- Housing of a battery cassette that staff slide into a robot's drive unit and pull out by hand, without tools. One design must serve both flanks, so it goes in either way up.
- Datum: x forward from the wheel axis, y outward from the unit's centre plane, z from the bay's mid-height.
- Contents: a 660 g block of eight lithium-ion cells, x = −119 to 38, y = 49.5 to 90.7, z = ±37. Its plug, 14 wide, reaches x = 43 at y = 49.6 to 61.
- A flat lid closes the inner side at y = 49.5.
- The bay runs from x = −124 to 44.5, with its floor at z = −49 and its roof at 47. Its guide ribs, 1.6 wide, lie at z = −44.5 and 44.7 at y = 48.6, and at z = −44.1 and 44.3 at y = 84; its outer opening is 81.6 high. The unit's flank is at y = 93, its rear at x = −146.5.
- Between the two flanks' cassettes a fixed hood closes the unit's rear; its back is at x = −143.5, and it reaches out to y = 47.3.
- The socket's blade enters from the front at y = 56, z = 0.
- A sprung catch in the bay's floor stands at x = −115, y = 58 to 77, level with the inner rib.
- Drops and rough handling; flame-retardant. 4,000 a year.

Lithium cells in rough hands call for a tough, flame-retardant shell, so the case is moulded in PC-ABS V0 with 2 mm walls. It is a tub, open toward the lid and drawn that way with 0.6° of draft; the lid is welded on.

The shape is mirrored about z = 0, including the catch ridges, which is what lets one case serve both flanks. Each ridge is 1.3 mm high. Its long front ramp eases the case in, and its 35° back lets a firm pull release it, so no button is needed.

The body is 89 mm high between the ribs, and steps to 81 mm where it shows in the opening. The rear cap is 99 mm high and covers the end of the bay. A recess in the flank, 20 mm deep and just ahead of the rear wall, takes the fingertips. The 10 mm bevel on the rear corner cuts that wall down to 12.5 mm, and alone would leave a sharp 45° edge just where the fingers pull. This edge is therefore rounded to a 1 mm radius, which takes another 1.4 mm: the wall stands 11 mm high, still enough to hook a fingertip on. A ribbed tongue runs inward from the cap and laps over the hood, and a notch at the front clears the plug. The grooves between the tongue's ribs are 0.7 mm deep and closed at both ends, so the mould needs a slide at the rear to form them.

The model, in build123d:

```python
"""Battery case."""

from math import atan2, cos, radians, sqrt, tan
from build123d import *

BODY_L = 293
BODY_W = 186
REAR_CUT = 10
NOSE, SIDE = BODY_L / 2, BODY_W / 2
DRAFT = 0.6
SHUT_OFF = 3  # the lean of an edge along which cavity and core meet
PACK_FRONT = 42.5
PACK_CAP = -124.4
PANEL_H, PACK_H, CAP_H, PACK_WALL = 81, 89, 99, 2
PACK_R = PACK_WALL / 2  # where the case's walls meet
PACK_Y = 49.5
SHOULDER_Y = 89.3
TONGUE_Y = 29
BARB_X, BARB_H, BARB_BACK = -112, 1.3, 35
GRIP_X, GRIP_H, GRIP_FLOOR = (-144, -129), 64, 73
GRIP_RIBS, GRIP_RIB_PITCH, GRIP_RIB_Y = 6, 7, (35, 48)
SOCKET_Y = 56
SIDE_VIEW = Plane((0, 0, 0), x_dir=(1, 0, 0), z_dir=(0, -1, 0))


def lean(height, angle=DRAFT):
    return height * tan(radians(angle))


def outline(corners, inset=0.0):
    """A closed wire through corners (x, y) or (x, y, radius), moved inward by inset."""
    points = [Vector(c[0], c[1]) for c in corners]
    sense = 1 if sum(a.cross(b).Z for a, b in zip(points, points[1:] + points[:1])) > 0 else -1
    ends, edges = [], []
    for k, (point, corner) in enumerate(zip(points, corners)):
        come, go = (point - points[k - 1]).normalized(), (points[(k + 1) % len(points)] - point).normalized()
        turn = atan2(come.cross(go).Z, come.dot(go))
        point = point + Vector(-come.Y - go.Y, come.X + go.X) * (sense * inset / (1 + cos(turn)))
        if len(corner) > 2 and corner[2]:
            radius = max(corner[2] - inset * (sense if turn > 0 else -sense), 0.3)
            reach = radius * tan(abs(turn) / 2)
            ends.append((point - come * reach, point + go * reach))
            edges.append(Edge.make_tangent_arc(ends[-1][0], come, ends[-1][1]))
        else:
            ends.append((point, point))
            edges.append(None)
    lines = [Edge.make_line(a[1], b[0]) if (a[1] - b[0]).length > 1e-6 else None for a, b in zip(ends, ends[1:] + ends[:1])]
    return Wire([edge for pair in zip(edges, lines) for edge in pair if edge])


def shape(corners, inset=0.0):
    face = Face(outline(corners, inset))
    return face if face.normal_at().Z > 0 else -face


def rect(x0, x1, y0, y1, radius=0):
    return [(x0, y0, radius), (x1, y0, radius), (x1, y1, radius), (x0, y1, radius)]


def tapered(corners, *levels, plane=Plane.XY):
    """A solid through one outline at levels (height, inset)."""
    return Solid.make_loft([outline(corners, inset).moved(plane.location * Pos(0, 0, z)) for z, inset in levels], ruled=True)


def drafted(corners, z0, z1, angle=DRAFT, inset=0.0, plane=Plane.XY):
    """An outline drawn from z0 to z1, narrowing by the angle."""
    return tapered(corners, (z0, inset), (z1, inset + lean(abs(z1 - z0), angle)), plane=plane)


def prism(corners, z0, z1, plane=Plane.XY):
    return Solid.extrude(shape(corners).moved(plane.location * Pos(0, 0, z0)), plane.z_dir * (z1 - z0))


def blended(solid, radius, axis=Axis.Z, end=-1):
    """With the edges of its highest end along the axis rounded, or with end 0 those of its lowest."""
    return solid.fillet(radius, solid.edges().group_by(axis)[end])


def edges_at(solid, x=None, y=None, z=None, within=0.5):
    """The edges that lie wholly at these coordinates."""
    return [edge for edge in solid.edges() if all(at is None or abs(v - at) < within for t in (0, 0.5, 1) for at, v in zip((x, y, z), edge @ t))]


def cut(*solids):
    add(list(solids), mode=Mode.SUBTRACT)


def pack_blocks(wall):
    """The battery case's body, panel and cap, less a wall. Here z is the unit's y, and y is its z; the case is alike above and below, so it fits either flank."""
    start, inset, radius, corner = PACK_Y - wall, wall - lean(wall), 3 + wall / 2, REAR_CUT + wall * sqrt(2)
    body = drafted(rect(PACK_CAP - 10, PACK_FRONT, -PACK_H / 2, PACK_H / 2, radius), start, SHOULDER_Y - wall, inset=inset)
    panel = drafted(rect(PACK_CAP - 6, PACK_FRONT - 0.6, -PANEL_H / 2, PANEL_H / 2, radius), SHOULDER_Y - 4, SIDE - wall, inset=wall)
    cap = drafted(rect(-NOSE, PACK_CAP, -CAP_H / 2, CAP_H / 2, radius), start, SIDE - wall, inset=inset)
    return body, panel, cap.cut(prism([(-NOSE - 5, SIDE - corner - 5), (-NOSE + corner + 5, SIDE + 5), (-NOSE - 5, SIDE + 5)], -60, 60, SIDE_VIEW))


def pack_grip(rear, wall):
    """A fingertip hooks on its rear wall."""
    return drafted(rect(rear, GRIP_X[1], -GRIP_H / 2, GRIP_H / 2, 6), SIDE, GRIP_FLOOR - wall, 1, inset=-wall)


def pack_skin():
    body, panel, cap = pack_blocks(0)
    skin = body.fuse(panel, cap).cut(blended(pack_grip(GRIP_X[0], 0), PACK_R, end=0))
    skin = skin.fillet(PACK_R, [edge for side in (-1, 1) for edge in edges_at(skin, x=PACK_CAP, y=side * PACK_H / 2)])
    grip_edge = edges_at(skin, x=GRIP_X[0], z=SIDE - REAR_CUT + NOSE + GRIP_X[0])  # where the bevel cuts the recess's rear wall, and the fingers pull
    skin = skin.fillet(PACK_R, grip_edge)
    return skin.fillet(PACK_R / 2, edges_at(skin, y=PANEL_H / 2, z=SHOULDER_Y, within=0.1))  # all that the edge of the bay's outer opening leaves room for


def pack_room():
    body, panel, cap = pack_blocks(PACK_WALL)
    cap = cap.fillet(PACK_R, [edge for edge in cap.edges() if edge.bounding_box().min.Z > GRIP_FLOOR])
    whole, grip = blended(body, PACK_R).fuse(blended(panel, PACK_R), cap), pack_grip(-NOSE - 10, PACK_WALL)
    room = whole.cut(grip)
    return room.fillet(PACK_R, new_edges(whole, grip, combined=room))


def tongue_grooves(out):
    """Between the ribs on the tongue's back."""
    plan = lambda k: rect(k * GRIP_RIB_PITCH - 2, k * GRIP_RIB_PITCH + 2, *GRIP_RIB_Y, 1)
    return [drafted(plan(k - (GRIP_RIBS - 1) / 2), -NOSE - out, -NOSE + 0.7, 1, -lean(out, 1), Plane.YZ) for k in range(GRIP_RIBS)]


def plug_notch():
    return drafted(rect(PACK_FRONT - 5, PACK_FRONT + 2, -7.85, 7.85), PACK_Y - 1, SOCKET_Y + 5.2, SHUT_OFF)


foot = -0.4 - (BARB_H + 0.1) / tan(radians(BARB_BACK))
with BuildPart() as case:
    add(pack_skin())
    for side in (-1, 1):
        ridge = lambda z: outline([(BARB_X + x, side * (PACK_H / 2 - lean(z - PACK_Y) + y)) for x, y in ((foot, -0.1), (4, -0.1), (0.4, BARB_H), (-0.4, BARB_H))]).moved(Pos(0, 0, z))
        add(Solid.make_loft([ridge(PACK_Y), ridge(78)], ruled=True))
    cut(pack_room(), plug_notch())
    # the tongue that laps over the hood
    tongue = [(-PANEL_H / 2, PACK_Y), (-PANEL_H / 2 + 0.3, TONGUE_Y, 6), (PANEL_H / 2 - 0.3, TONGUE_Y, 6), (PANEL_H / 2, PACK_Y)]
    add(prism(tongue, -NOSE, -NOSE + 3, Plane.YZ) & drafted(rect(-NOSE, -NOSE + PACK_WALL, -60, 60), PACK_Y, TONGUE_Y))
    cut(*tongue_grooves(1))

result = case.part
```
